- Joins a finger lever to the square post of a mixing cartridge and hides the post.
- Datum: the post's pivot, on the tap's horizontal axis; distances run outward along it.
- Post: 8 mm square, ending 27 mm from the pivot. With the water shut it leans 12.5° up from the axis, while the cup sits straight.
- The cup tilts 25° from there, its top moving outward, and swings 50° each way.
- It must clear a fixed ring, 45 mm across up to 7 mm from the pivot, then coned to 25 mm across at 11.4 mm.
- Lever: a 7.02 mm neck, pressed in radially from the top, 28 mm from the pivot, down to 11 mm from the axis.
- Load: 100 N at the lever's tip, 90 mm from the axis.
- Only the cartridge's friction holds the setting.
- Wet hands and cleaners; 4,000 a year.

The cup has to swallow the fixed ring as it tilts. It is 46 mm across with a 44.2 mm bore, and its rim starts 9 mm from the pivot. At full tilt the lower rim passes outside the ring, and the bore's floor at 16.5 mm stays about 1 mm off the cone.

Brass CW617N is turned, then the 8.1 mm square socket is broached at 12.5° to the axis, to match the leaning post. An 8.3 mm pilot runs 2 mm past the post's end to take the chips. An M5 set screw from below grips the post out of sight; the outer wall has a 5.5 mm access hole for it.

Friction alone holds the lever, so weight matters. A milled groove round the hub, 8 mm wide and 18.5 mm deep, removes about 100 g. It stops short at the top and leaves a solid rib for the lever's 7 mm hole. Chrome finishes the outside.

The part in CadQuery (millimetres):

```python
"""Handle cup. The origin is the post's pivot; Z runs outward along the tap's axis, and Y points down."""

import cadquery as cq
from math import cos, radians, sin, tan

EDGE = 0.3
POINT = tan(radians(31))
CARTRIDGE_H = 57
PIVOT = 30
TILT = 25
CUP_D, CUP_RIM, CUP_FACE = 46, 9, 39
CUP_BORE, CUP_FLOOR = 44.2, 16.5  # room to tilt over the cover ring
HOLLOW_R, HOLLOW_W, HOLLOW_FLOOR, HOLLOW_ARC = 16, 8, 35, 280  # round the hub
SOCKET, SOCKET_PILOT, CHIP_ROOM = 8.1, 8.3, 2  # for the 8 mm square post
GRUB_D = 5
GRUB_AT = 22.5
GRUB_ACCESS = 5.5
PIN_AT = 28
NECK_D = 7
PIN_DRILLED = 10.4
POST_L = CARTRIDGE_H - PIVOT
X, Y = cq.Vector(1, 0, 0), cq.Vector(0, 1, 0)
POST_WAY = cq.Vector(0, -sin(radians(TILT / 2)), cos(radians(TILT / 2)))  # the post, with the water shut off
GRUB_WAY = POST_WAY.cross(X)
PIN_AXIS = cq.Plane((0, 0, PIN_AT), X, Y * -1)
GRUB_AXIS = cq.Plane(POST_WAY * GRUB_AT, X, GRUB_WAY)


def step(d, start, end, on="XY"):
    """A round step between two heights over a plane."""
    return cq.Workplane(on).workplane(offset=start).circle(d / 2).extrude(end - start)


def drill(d, start, end, on):
    """A hole that ends in the drill's point."""
    tip = cq.Solid.makeCone(d / 2, 0, POINT * d / 2, on.toWorldCoords((0, 0, end)), on.zDir * (end - start))
    return step(d, start, end, on).union(cq.Workplane(obj=tip))


def polar(r, angle):
    return r * cos(radians(angle)), r * sin(radians(angle))


post_axis = cq.Plane((0, 0, 0), X, POST_WAY)

cup = (
    step(CUP_D, CUP_RIM, CUP_FACE)
    .cut(step(CUP_BORE, CUP_RIM, CUP_FLOOR))
    .faces("<Z or >Z")
    .edges()
    .chamfer(EDGE)
)

# a rib stays under the pin
inner, outer = HOLLOW_R - HOLLOW_W / 2, HOLLOW_R + HOLLOW_W / 2
first, last = 90 - HOLLOW_ARC / 2, 90 + HOLLOW_ARC / 2
hollow = (
    cq.Workplane("XY", origin=(0, 0, CUP_FLOOR))
    .moveTo(*polar(outer, first))
    .threePointArc((0, outer), polar(outer, last))
    .tangentArcPoint(polar(inner, last), relative=False)
    .threePointArc((0, inner), polar(inner, first))
    .tangentArcPoint(polar(outer, first), relative=False)
    .close()
    .extrude(HOLLOW_FLOOR - CUP_FLOOR)
)

socket = (
    cq.Workplane(post_axis)
    .workplane(offset=CUP_RIM)
    .rect(SOCKET, SOCKET)
    .extrude(POST_L - CUP_RIM)
)

result = (
    cup.cut(hollow)
    .cut(drill(SOCKET_PILOT, CUP_RIM, POST_L + CHIP_ROOM, post_axis))
    .cut(socket)
    .cut(step(GRUB_D, 0, CUP_D, GRUB_AXIS))
    .cut(step(GRUB_ACCESS, HOLLOW_R + HOLLOW_W / 2, CUP_D, GRUB_AXIS))
    .cut(drill(NECK_D, CUP_D, PIN_DRILLED, PIN_AXIS))
)
```
